- Two of these reach forward from a spraying drone's frame and carry its nose: covers, circuit boards, lamps and cameras. One sits on each side.
- Datum: the rail's axis at the front face of the cross beam, distances forward.
- Cross beam: 30 mm deep, with a 5.5 mm hole on the axis for an M5 × 45 screw from behind.
- Front cover and lamp: the lamp's back seats at 284 mm; an M5 × 40 screw on the axis reaches back to 270 mm.
- Parts seated 8 mm above the axis: M4 screws at 31, 53 and 168 mm.
- Side cover, seated 8 mm outboard of the axis: M4 screws at 42 and 153 mm.
- The rail passes through an 18 mm wide opening in the board carrier.
- Load: 2 kg centred at 170 mm, at 1.8 g, so 35 N.
- Outdoors, with spray drift. 10,000 a year.

Every interface is a screw, either along the axis or square to it, so the section should offer metal in just those directions. I extrude a cross in 6061-T6, 16 mm over its arms and 7 mm thick, saw it to 284 mm and anodise it.

A 4 mm bore comes with the extrusion. It is close to the core size of an M5 thread, so both ends are tapped with little drilling: 18 mm deep at the beam, 16 mm at the front.

The M4 threads run right through the rail. Side screws can therefore enter from either side, and one piece serves left and right.

The weakest section is the first M4 hole, 31 mm from the beam. The moment there is 35 N × 139 mm = 4.9 N m. On a section modulus of about 160 mm³ that is 31 MPa, small for this alloy.

CAD program (CadQuery, mm):

```python
"""Nose rail, its axis on x = z = 0. Forward is -y, z is up; the cross beam's front face, the datum, lies at y = -377."""

import cadquery as cq

PITCH = {2.5: 0.45, 3: 0.5, 4: 0.7, 5: 0.8, 6: 1, 8: 1.25}  # ISO 261 coarse
CROSS_W = 30
FRONT_BEAM_Y = -362
RAIL_W = 16
RAIL_END = -661
TOP_SCREWS_Y, SIDE_SCREWS_Y, CARRIER_SCREW_Y = (-408, -545), (-419, -530), -430


def spare_depth(d):
    """How much deeper than its thread a tapped hole is drilled."""
    return 2 * PITCH[d]


def end_tap(y, way, d, depth):
    """Cutter for a tapped hole on the rail's axis, from y along way (1 or -1); threads are plain, at the major diameter."""
    r = d / 2
    core, end = r - PITCH[d] / 2, depth + spare_depth(d)
    profile = [(0, 0), (r, 0), (r, depth), (core, depth), (core, end), (0, end + 0.6 * core)]
    return (
        cq.Workplane("XY")
        .polyline([(x, y + way * h) for x, h in profile])
        .close()
        .revolve(360, (0, 0), (0, 1))
    )


def cross_holes(plane, ys, d):
    """Cutters for holes right through the rail, square to the plane."""
    return (
        cq.Workplane(plane)
        .workplane(offset=-(RAIL_W / 2 + 1))
        .pushPoints([(0, y) for y in ys])
        .circle(d / 2)
        .extrude(RAIL_W + 2)
    )


RAIL_ROOT = FRONT_BEAM_Y - CROSS_W / 2
RAIL_L = RAIL_ROOT - RAIL_END

rail = (
    cq.Workplane("XZ", origin=(0, RAIL_ROOT, 0))
    .rect(RAIL_W, 7)
    .extrude(RAIL_L)
    .union(cq.Workplane("XZ", origin=(0, RAIL_ROOT, 0)).rect(7, RAIL_W).extrude(RAIL_L))
    .edges("|Y")
    .fillet(0.8)
    .cut(cq.Workplane("XZ", origin=(0, RAIL_ROOT, 0)).circle(2).extrude(RAIL_L))
)

rail = (
    rail.cut(end_tap(RAIL_ROOT, -1, 5, 18))
    .cut(end_tap(RAIL_END, 1, 5, 16))
    .cut(cross_holes("XY", (*TOP_SCREWS_Y, CARRIER_SCREW_Y), 4))
    .cut(cross_holes("ZY", SIDE_SCREWS_Y, 4))
)

result = rail
```
